A 35 kg battery stands in a rack of bent 3 mm aluminium sheet: top flange, back and floor in one piece, 576 mm long. The rack hangs by its top flange, so the weight tries to open it. One part at each end must prevent that.

- Inside, the rack is 305 high. From the upright back to the open side it is 149 deep at the floor and 163 at the top. Both depths end at lips 24 high, bent down from the top flange and up from the floor; the floor's lip is left only over the last 38 mm at each end. Its bends have a 3 mm inside radius.
- The battery's middle is 72.5 mm from the back. It is 540 long over its lugs, centred, with a plug housing that reaches 281 from the middle at one end, and slides out through the open side: its case, 490 long, passes between the two ends of the floor's lip, and the lugs and plug housing pass over them.
- Bumps reach 3 g.
- The rack hangs in a drained plastic tub, damp but out of the rain.
- 160 a year.

Without help the back bends like a hinge. At 1 g the moment is 343 N × 74 mm, to the middle of the sheet, or 25.4 N·m. Over a back 311 high and 3 thick that turns the floor by 0.09 rad, so its free edge sinks about 14 mm. A plate across the end carries the same load in its own plane, where it is very stiff: at 3 g each end takes 515 N, roughly 1 MPa on 149 × 3 mm.

So the part is a full plate that fills the rack's end section, laser-cut from 3 mm 5052. It is the same alloy and thickness as the rack, which makes it easy to weld in. Corners of 6 mm radius stay clear of the rack's 3 mm bends, so it seats on the flats. It takes 3 of the 7 mm free beside the battery's plug housing. It has no holes and needs no coating there.

CAD program (CadQuery, mm):

```python
"""Cradle cheek. Welded into each end of the rack (the cradle), it hangs the floor from the top flange. x runs from the back to the open side, and y up; the back's inner face is at x = 450, and the floor's at y = 244"""

import math
import cadquery as cq

BEAM_Z = 557
PLATE_T = 3
TUB_BOTTOM = 234
TUB_WALL = 5
TUB_RIM_X, TUB_LEAN = 611, 2.5
CRADLE_BACK = 447
CRADLE_SET = 9
CRADLE_LIFT = 2


def cos(angle):
    return math.cos(math.radians(angle))


def tan(angle):
    return math.tan(math.radians(angle))


CRADLE_FLOOR, CRADLE_TOP = TUB_BOTTOM + TUB_WALL + CRADLE_LIFT, BEAM_Z - TUB_WALL


def cradle_lip(z, inset=0):
    return TUB_RIM_X + (z - TUB_BOTTOM) * tan(TUB_LEAN) - (CRADLE_SET + inset) / cos(TUB_LEAN), z


back, floor, top = CRADLE_BACK + PLATE_T, CRADLE_FLOOR + PLATE_T, CRADLE_TOP - PLATE_T

cheek = (
    cq.Workplane("XY")
    .polyline([cradle_lip(top, PLATE_T), (back, top), (back, floor), cradle_lip(floor, PLATE_T)])
    .close()
    .extrude(PLATE_T)
    .edges("|Z")
    .fillet(2 * PLATE_T)
)

result = cheek
```
